A robot's forearm runs square to its elbow axis and to one side of the joint; this part links the two and lets a wire bundle through. Take the joint seam's centre as datum, z along the axis into the joint and x along the forearm. The joint's 129.88 mm spigot reaches 11 mm into the part, with twelve radial M4 threads 4.6 mm behind the seam. The forearm's seam is centred at x = 105, z = -106.5 and faces +x; its spigot is 99.88 mm, also 11 deep, with twelve M4 threads 4.6 mm behind. The part may reach 4 mm past this seam; the forearm's shoulder stands 4.2 mm past it. Threads stand every 30° from 15°, the first moved on by 5°, counted from x toward y at the joint and from +z toward -y at the forearm. The joint turns in a 142 mm bore that overlaps the part by 4 mm. Neighbours are 148 and 116 mm across. Peak moment is 459 N m; the arm is washed down. 600 a year.

A curved, hollow piece that shrinks from 146 to 116 mm suits a casting. Its passage is wider in the middle than at its 125 and 95 mm throats, so no steel core would come out; I use a gravity die with a sand core, in A356.

Eight round sections lead the outside from one seam to the other, without a corner to crack or to catch a sleeve, and the wall is 5 mm. The throats leave shoulders on which the spigots stop. The last section is centred on the forearm's seam, at z = -106.5; if it were 1 mm lower, the outside would step by 1 mm there and the shoulder would narrow from 2.5 to 1.5 mm on one side.

Both necks are milled: seats of 130 and 100 mm, and outsides of 141 and 110 mm with sunk holes for the M4 screws. The 141 mm neck leaves 0.5 mm all round in the joint's bore. The smaller neck is the weakest section. Its ring has a modulus of 41,400 mm³, so 459 N m give 11 MPa, and about 14 once the screw holes are taken out. The groove at each neck takes a band over the screws.

CAD program (build123d, mm):

```python
"""Elbow bend."""

from dataclasses import dataclass
from functools import cache
from build123d import *

UPPER_ARM_OFFSET = 227  # centre line beside J1
WRIST_OFFSET = 172.5  # J5 beside J1
WRIST_PITCH = 128  # from one wrist axis to the next but one
FOREARM_OFFSET = WRIST_OFFSET - WRIST_PITCH
CLEARANCE = {2.5: 2.9, 3: 3.4, 4: 4.5, 5: 5.5, 6: 6.6, 12: 13.5}
SUNK_HEAD = 2.24  # ISO 10642 head, in diameters
SUNK_BELOW = 0.2  # under a round face
LEAD_IN, SEAT_LEAD_IN = 0.5, 0.8
ODD_SCREW = 5  # degrees by which one screw of each seam stands off its pitch, so that the link fits one way only
MOUTH_BOSS = 2
PILOT_HEIGHT = 2  # of the bearing plates in the stator sleeve
CAM_PILOT = 3  # of the motor shaft in the wave generator
SNAP_RING = (2.3, 1.5)
SNAP_LAND = 2
BEARING_WALL = 2  # between locating bearing and shaft seal
WINDING_GAP = 1.5
ROTOR_ROOM = 5  # from the front plate's hub to the stack, for the shaft's collar
WAVE_WASHER_ROOM = 1.5
ENCODER_PLATE = 3
HEAD_SIZE = (10, 20, 8)  # encoder read head: radial, along the ring, axial
HEAD_GAP = 0.5
TRACK_LIFT = 0.5
RING_SCREW = (2, 3)
RACE_PILOT = 2
PILLAR = 12


@dataclass(frozen=True)
class Seam:
    """A link's neck over the spigot of an output flange or tube end; radial screws join them under a band."""
    neck: float  # outer diameter
    spigot: float
    depth: float  # of the spigot in the link
    window: float  # width of the band's groove
    lap: float  # of the neck under the joint's skirt
    m: float
    screw: float  # length
    count: int
    row: float  # of screws, behind the seam


ELBOW_SEAM = Seam(141, 130, 11, 9.5, 4, 4, 12, 12, 4.6)
FOREARM_SEAM = Seam(110, 100, 11, 9.5, 4, 4, 12, 12, 4.6)


@dataclass(frozen=True)
class CupSet:
    """A gear whose circular spline stands still, and whose flexspline drives the output flange by its boss. It has no brim, so a barrel takes it one size larger than a hat set"""
    limits: tuple  # N m: mean of a cycle, starts and stops
    length: float  # from the boss to the circular spline
    boss: tuple  # diameter, bore, thickness
    screws: tuple  # through the boss: thread, circle, length
    count: int
    web: tuple  # of the output flange, under the cup: diameter, thickness, thickness at the screws
    sleeve: tuple  # hardened track of the cam seal, on the cable tube


@dataclass(eq=False)
class Module:
    """One size of joint. Its origin is the housing's output end; z runs to the cap, x along the branch."""
    name: str
    seam: Seam
    d: float  # barrel
    wall: float
    branch_d: float
    branch_z: float
    reach: float  # along the branch, to the next joint's housing
    blend: float  # between barrel and branch
    rim_z: float  # where the cap's seam crosses the axis
    crown_z: float
    crown_edge: float
    bead: tuple  # round the cap's rim: standing out, high
    cap_wall: float
    cap_screws: tuple  # thread, circle, count
    # gear and output bearing
    gear_size: int
    ratio: int
    gear_d: float
    gear_l: float
    gear_screws: tuple  # thread, circle, length
    spline: tuple  # circular spline: diameter, width
    flange_screws: tuple  # thread, circle, length
    race_d: float
    roller: float
    brim: float  # between output bearing and front plate: a hat's brim, or a cup set's circular spline
    output_seal: tuple
    cam_seal: tuple  # at the wave generator's nose: on it in a hat set, in it in a cup set
    gear_o_rings: tuple  # bore at the turning faces, bore at the brim, cord
    dowel: float
    spline_dowel: float  # length
    # motor
    motor: tuple  # stator diameter, stack length, stator bore, rotor bore
    winding: tuple  # height over the stack, bare rim
    sleeve_d: float
    plates: tuple  # front, rear
    lead_slot: float  # in the rear plate
    tie_screws: tuple  # thread, circle, length
    front_bearing: tuple
    rear_bearing: tuple
    wave_washer: tuple  # sheet, waves, N as fitted
    shaft_seal: tuple
    shaft_bore: float
    cam_screws: tuple  # thread, circle, length
    tube: tuple  # cable tube: seats, bore
    tube_bearing: tuple
    # brake, encoders and board
    brake: tuple  # diameter, length, hub length
    brake_seat: tuple  # diameter, across flats
    brake_screws: tuple  # thread, circle, length
    circlip: tuple  # DIN 471: groove diameter, thickness, lug
    encoder: tuple  # ring diameter, seat on the encoder hub
    board: tuple  # diameter, cable hole, pillar circle
    # ratings: motor N m and A, brake N m, joint N m lasting and peak, degrees a second
    ratings: tuple
    # heat block of the large boards
    heat_leg: tuple = ()  # radius of its outer face, width
    heat_screws: tuple = ()  # thread, radius, length, spacing
    cup: CupSet = None  # without it, the gear is a hat set

    def __post_init__(self):
        self.pitch_d = round(self.gear_size * 2.54, 1)
        self.ledge_z = self.gear_l + self.plates[0]
        self.ledge_bore = self.gear_screws[1] - 2 * self.gear_screws[0]
        self.race_z = self.ledge_z + 2 * self.gear_screws[0] - self.gear_screws[2]
        if self.cup:  # the wave generator lies at the front plate, so bearing and seal stand out toward the motor
            self.spline_z = self.gear_l - self.spline[1]
            self.boss_z = self.spline_z - self.cup.length
            self.web_z, self.mouth_z = (self.boss_z - thick for thick in self.cup.web[1:])
            self.inner_ring_z = self.seam.lap - RACE_PILOT
            self.flange_z = self.inner_ring_z
            self.shaft_z = self.gear_l - 2 * CAM_PILOT
            self.seal_z = self.gear_l + SNAP_LAND + SNAP_RING[1] + self.front_bearing[2] + BEARING_WALL
            self.stack_z = self.seal_z + self.shaft_seal[2] + LEAD_IN + ROTOR_ROOM
        else:
            self.web_z, self.mouth_z = -self.seam.depth, -self.seam.depth - MOUTH_BOSS
            self.inner_ring_z = self.spline[1]
            self.flange_z = 0
            self.shaft_z = self.spline[1] - 0.5
            self.seal_z = self.ledge_z + PILOT_HEIGHT - LEAD_IN - self.shaft_seal[2]
            self.stack_z = self.ledge_z + PILOT_HEIGHT + WINDING_GAP + self.winding[0]
        self.race_bore = self.pitch_d + 3
        self.cam_screw_z = self.shaft_z + 2 * self.cam_screws[0] - self.cam_screws[2]
        self.cam_bore = self.front_bearing[0] - 0.5
        self.shoulder_z = self.seal_z - BEARING_WALL
        self.front_bearing_z = self.shoulder_z - self.front_bearing[2]
        self.snap_z = self.front_bearing_z - SNAP_RING[1]
        self.nose_z = self.snap_z - SNAP_LAND
        self.stack_end = self.stack_z + self.motor[1]
        self.rear_z = self.stack_end + self.winding[0] + WINDING_GAP + PILOT_HEIGHT
        self.brake_z = self.rear_z + self.plates[1]
        self.washer_z = self.brake_z - 1.5 - WAVE_WASHER_ROOM
        self.rear_bearing_z = self.washer_z - self.rear_bearing[2]
        self.circlip_z = self.brake_z + self.brake[2]
        self.plate_z = self.brake_z + self.brake[1]
        self.encoder_z = self.plate_z + ENCODER_PLATE
        self.shaft_end = self.encoder_z + TRACK_LIFT
        self.board_z = self.encoder_z + PILLAR
        self.tube_end = self.board_z - 1
        self.ring_seat = self.tube[0] - 1
        self.ring_hub_d = self.ring_seat + 2 * RING_SCREW[1]
        self.head_r = self.encoder[0] / 2 + HEAD_GAP + 1 + HEAD_SIZE[0] / 2
        self.sleeve_bore = self.motor[0] - 2


ELBOW = Module(
    "Elbow", ELBOW_SEAM, d=148, wall=5, branch_d=145, branch_z=76, reach=98, blend=8, rim_z=124, crown_z=160, crown_edge=8, bead=(1.5, 8), cap_wall=2.5, cap_screws=(4, 134, 6),
    gear_size=32, ratio=120, gear_d=142, gear_l=42, gear_screws=(5, 132, 40), spline=(110, 14), flange_screws=(5, 100, 30), race_d=115, roller=9, brim=4, output_seal=(115, 123, 4), dowel=4,
    cam_seal=(42, 52, 4), gear_o_rings=(88, 121, 1.5), spline_dowel=24,
    motor=(100, 24, 75, 62), winding=(6, 2.5), sleeve_d=106, plates=(7, 5), lead_slot=12, tie_screws=(4, 111, 55), front_bearing=(40, 52, 7), rear_bearing=(35, 47, 7), shaft_seal=(45, 52, 4),
    wave_washer=(0.6, 3, 75), shaft_bore=27, cam_screws=(3, 33.5, 12), tube=(25, 22), tube_bearing=(25, 32, 4),
    brake=(80, 20, 10), brake_seat=(34, 32), brake_screws=(4, 72, 30), circlip=(32.3, 1.5, 5.4), encoder=(42, 37), board=(116, 36, 107), ratings=(3.1, 19, 4.5, 281, 459, 150),
    heat_leg=(67.5, 22), heat_screws=(3, 64, 35, 12))
BEND_REACH = 105  # along the forearm
BEND_DROP = UPPER_ARM_OFFSET - ELBOW.branch_z - FOREARM_OFFSET
BEND_WALL = 5
BEND_ROWS = (((73, -14), (-73, -14)), ((73, -24), (-72, -44)), ((74, -32), (-63, -82)), ((76, -38), (-41, -117)), ((79, -43), (-8, -143)),
             ((83, -47), (30, -159)), ((87, -48), (63, -163.5)), ((92, -48.5), (92, -164.5)))  # the last is centred on the forearm's seam


def angles(count, start=0):
    return [start + k * 360 / count for k in range(count)]


def outward(r, angle, z):
    """A place on a round face, its z pointing out."""
    return Rot(0, 0, angle) * Pos(r, 0, z) * Rot(0, 90, 0)


def seam_screws(seam):
    first, *others = angles(seam.count, 180 / seam.count)
    return [outward(seam.neck / 2 - SUNK_BELOW, a, -seam.row) for a in (first + ODD_SCREW, *others)]


BEND_OUTLET = Plane((BEND_REACH, 0, -BEND_DROP), x_dir=(0, 0, 1), z_dir=(1, 0, 0)).location


def section(*corners):
    """Half section of a round piece. A corner is (diameter, z) or (diameter, z, chamfer)."""
    points = []
    spots = [Vector(c[0] / 2, c[1]) for c in corners]
    for k, (corner, spot) in enumerate(zip(corners, spots)):
        sides = (spots[k - 1], spots[(k + 1) % len(spots)])
        points += [spot + (p - spot).normalized() * corner[2] for p in sides] if len(corner) > 2 else [spot]
    with BuildSketch(Plane.XZ) as half:
        with BuildLine():
            Polyline(*points, close=True)
        make_face()
    return half.sketch


@cache
def neck_cuts(seam):
    """What is machined off a link's end: end face, band groove, spigot seat and the sunk screw holes."""
    head, hole = SUNK_HEAD * seam.m, CLEARANCE[seam.m]
    with BuildPart() as sink:
        revolve(section((0, 0.5), (head + 1, 0.5), (hole, (hole - head) / 2), (hole, -9), (0, -9)), Axis.Z)
    with BuildPart() as cuts:
        revolve(section((0, -seam.depth), (seam.spigot, -seam.depth), (seam.spigot, seam.lap, SEAT_LEAD_IN), (seam.neck, seam.lap, LEAD_IN), (seam.neck, -seam.window),
                        (seam.neck + 24, -seam.window), (seam.neck + 24, seam.lap + 24), (0, seam.lap + 24)), Axis.Z)
        with Locations(*seam_screws(seam)):
            add(sink.part)
    return cuts.part


def bend_loft(inset, throats=None, beyond=0):
    """The bend's outside, or with an inset its cored inside, which narrows to a throat at each end."""
    rows = [(Vector(a[0], 0, a[1]), Vector(b[0], 0, b[1])) for a, b in BEND_ROWS]
    planes = [Plane((a + b) / 2, x_dir=a - b, z_dir=Vector(0, 1, 0).cross(a - b)) for a, b in rows]
    radii = [(a - b).length / 2 - inset for a, b in rows]
    if throats:
        radii[0], radii[-1] = (d / 2 for d in throats)
    with BuildPart() as bend:
        for plane, radius in zip(planes, radii):
            with BuildSketch(plane):
                Circle(radius)
        loft()
        for k, way in ((0, -1), (-1, 1)):
            with BuildSketch(planes[k]):
                Circle(radii[k])
            extrude(amount=way * (36 + beyond))
    return bend.part


@cache
def bend_skin():
    return bend_loft(0)


@cache
def bend_hollow():
    return bend_loft(BEND_WALL, (ELBOW_SEAM.spigot - 5, FOREARM_SEAM.spigot - 5), 15)


with BuildPart() as bend:
    add(bend_skin())
    add(bend_hollow(), mode=Mode.SUBTRACT)
    add(neck_cuts(ELBOW_SEAM), mode=Mode.SUBTRACT)
    with Locations(BEND_OUTLET):
        add(neck_cuts(FOREARM_SEAM), mode=Mode.SUBTRACT)

result = bend.part
```
